- Carries a belt drive's motor or gearhead, shaft down, and slides to tension the belt. A robot has two such drives, so 4,000 a year.
- Datum: the shaft's axis at mid-travel, on the flat bed below.
- Drive flange, on top: 60 mm square, 50 mm pilot, four M4 on 70 mm.
- Bed: M4 threads 22.5 mm to front and rear and 36 mm to each side, with an opening under the shaft.
- Travel: 3 mm each way along the belt.
- A fixed steel face, 36 mm wide and 19 mm high, stands 48.8 mm in front of the axis, to push against.
- Another fixed block begins 34.4 mm behind the axis.
- Belt: up to 280 N in each of its two spans.

Both drives have the same flange, so one plate can serve both. It is laser-cut from 4.76 mm S235 and bent once.

The flat is 62 × 84 mm. At the end of its travel its rear edge comes to 34 mm, just short of the block behind. Four slots let it slide 6 mm in all, and a 50.3 mm hole passes the pilot.

At the front, a tab 22 mm wide turns up to 23 mm. An M4 jack screw through it, 15 mm above the bed and in line with the shaft, pushes on the fixed face. Two spans at 280 N make 560 N, and I allow a third more for friction while the plate slides, so 750 N. Over a lever of 12.6 mm to the plate's middle, that is 114 MPa in the tab, well under the steel's 235. The sheet's thickness also gives the jack screw and the flange screws enough thread without nuts; a thin nut only locks the jack screw.

The model, in OpenSCAD:

```openscad
// Motor plate.

$fn = 96;

CLEAR_4 = 4.5;  // clearance hole for an M4 screw
PLATE_THICK = 4.76;

PILOT = 50;
BOLT_CIRCLE = 70;
MOTOR_PLATE = [31, 42];  // half sizes
PLATE_SLOT = 6;          // the travel
PLATE_CORNER = 3;
PLATE_SCREWS = [for (x = [-22.5, 22.5], y = [-36, 36]) [x, y]];
TAB_WIDE = 22;
TAB_X = -41;
TAB_HIGH = 23;
TENSION_Z = 15;  // the jack pushes above the bed, midway between the two spans of the belt below

t = PLATE_THICK;
back = TAB_X - t;
root = -MOTOR_PLATE[0];
eps = 0.01;

function arc(centre, r, start, end, steps = 24) =
    [for (k = [0 : steps])
        let (a = start + (end - start) * k / steps)
        centre + r * [cos(a), sin(a)]];

module slot(travel, diameter) {
    hull()
        for (x = [-travel / 2, travel / 2])
            translate([x, 0]) circle(d = diameter);
}

// The flat, with the tension tab reaching to x = tab_end.
module motor_plate_blank(tab_end) {
    difference() {
        union() {
            offset(r = PLATE_CORNER) offset(delta = -PLATE_CORNER)
                square(2 * MOTOR_PLATE, center = true);
            translate([tab_end, -TAB_WIDE / 2])
                square([root - tab_end + 1, TAB_WIDE]);
        }
        circle(r = PILOT / 2 + 0.15);
        for (p = PLATE_SCREWS)
            translate(p) slot(PLATE_SLOT, CLEAR_4);
    }
}

// Side view of the tab, bent up from the flat.
module tab_profile() {
    bend = [TAB_X + t, 2 * t];
    polygon(concat(
        [[root, 0], [root, t]],
        arc(bend, t, 270, 180),
        [[TAB_X, TAB_HIGH], [back, TAB_HIGH]],
        arc(bend, 2 * t, 180, 270)
    ));
}

difference() {
    union() {
        linear_extrude(t) motor_plate_blank(TAB_X + t);
        rotate([90, 0, 0])
            linear_extrude(TAB_WIDE, center = true) tab_profile();
    }
    // motor bolts
    for (a = [45 : 90 : 315])
        rotate([0, 0, a])
            translate([BOLT_CIRCLE / 2, 0, -eps])
                cylinder(d = 4, h = t + 2 * eps);
    // tension screw
    translate([back - eps, 0, TENSION_Z])
        rotate([0, 90, 0])
            cylinder(d = 4, h = t + 2 * eps);
}
```
